Between the knee unit and the foot of a prosthetic leg stands a short post, which sets the wearer's leg length.

- Below: a standard clamp for 30 mm outside diameter, gripping 26 mm.
- Above: an adapter with a shoulder and a 40 mm long spigot, bonded inside the post. The spigot is ordered to suit the bore.
- Length between the clamp's inner step and the adapter's shoulder: 59 mm for a knee height of 520 mm, different for each wearer.
- Worst load: 1,620 N on the toe, 150 mm ahead of the post's axis.
- Millions of steps, sweat and rain, and as little mass as the load allows.
- 200 a year, each cut to its own length.

Both fittings call for a round tube, and each wearer needs another length, so sawing standard tube is all the shaping there is.

The toe load bends it with 1,620 N × 150 mm = 243 N·m. With a 2.5 mm wall, the 30 mm tube has a section modulus of 1,372 mm³. That gives 177 MPa of bending and 7.5 MPa of direct stress, 185 in all. In 7075-T6, with a yield of 503 MPa, this leaves a factor of 2.7. Common 6061-T6, at about 275 MPa, would leave 1.5, which is little for a part that is loaded at every step.

Bare 7075-T6 pits in sweat, above all in the clamp, where the wet stays, and under millions of steps cracks start from such pits. So the tube is ordered anodised inside and out, about 15 µm thick, and its sawn ends are sealed with the bonding adhesive, which cures at the lower end before the clamp goes on. The film itself costs some fatigue strength, but less than pits would. It adds about 0.015 mm to the outside diameter, which the clamp takes up.

The bore is then 25 mm, for which the adapter's spigot is ordered. Both ends are cut square, so that the tube sits on the clamp's step and the adapter's shoulder.

The model, in build123d:

```python
"""Pylon."""

import math
from build123d import *

FLOOR_Z = (-205, -198)
RECEIVER_END = 24
FLEXURE_Z = (-218, FLOOR_Z[0])
TUBE_D, TUBE_WALL = 30, 2.5  # heavy-duty tube of the 30 mm modular prosthetic system
ADAPTER_SHOULDER = 28
FOOT_PYRAMID_Z = -329
TUBE_TOP, TUBE_BOTTOM = FLEXURE_Z[0] - ADAPTER_SHOULDER, FOOT_PYRAMID_Z + RECEIVER_END
ADD = Mode.ADD


def outline(points, grow=0):
    """A polygon of (u, v) or (u, v, corner radius), grown all round."""
    with BuildSketch(mode=Mode.PRIVATE) as sketch:
        corners = [p[:2] for p in points]
        turning = sum(a[0] * b[1] - a[1] * b[0] for a, b in zip(corners, corners[1:] + corners[:1]))
        Polygon(*(corners if turning > 0 else corners[::-1]), align=None)
        for u, v, radius in (p for p in points if len(p) == 3):
            fillet(sketch.vertices().sort_by_distance((u, v, 0))[0], radius)
        if grow:
            offset(amount=grow, kind=Kind.INTERSECTION)
    return sketch.sketch


def chamfered(profile):
    """A closed profile whose corners (r, z, size) are broken at 45 degrees."""
    points = []
    for k, p in enumerate(profile):
        for q in (profile[k - 1], profile[(k + 1) % len(profile)]) if len(p) == 3 else ():
            share = p[2] / math.dist(p[:2], q[:2])
            points.append((p[0] + (q[0] - p[0]) * share, p[1] + (q[1] - p[1]) * share))
        points += [p] if len(p) == 2 else []
    return points


def turned(profile, mode=ADD):
    """Revolves a profile of (r, z) or (r, z, chamfer) about z."""
    return revolve(Plane.XZ * outline(chamfered(profile)), Axis.Z, mode=mode)


# Anodised inside and out, 0.015 thick; the sawn ends are sealed with the bonding adhesive
with BuildPart() as tube:
    turned([(TUBE_D / 2, 0), (TUBE_D / 2, TUBE_TOP - TUBE_BOTTOM), (TUBE_D / 2 - TUBE_WALL, TUBE_TOP - TUBE_BOTTOM), (TUBE_D / 2 - TUBE_WALL, 0)])

result = tube.part
```
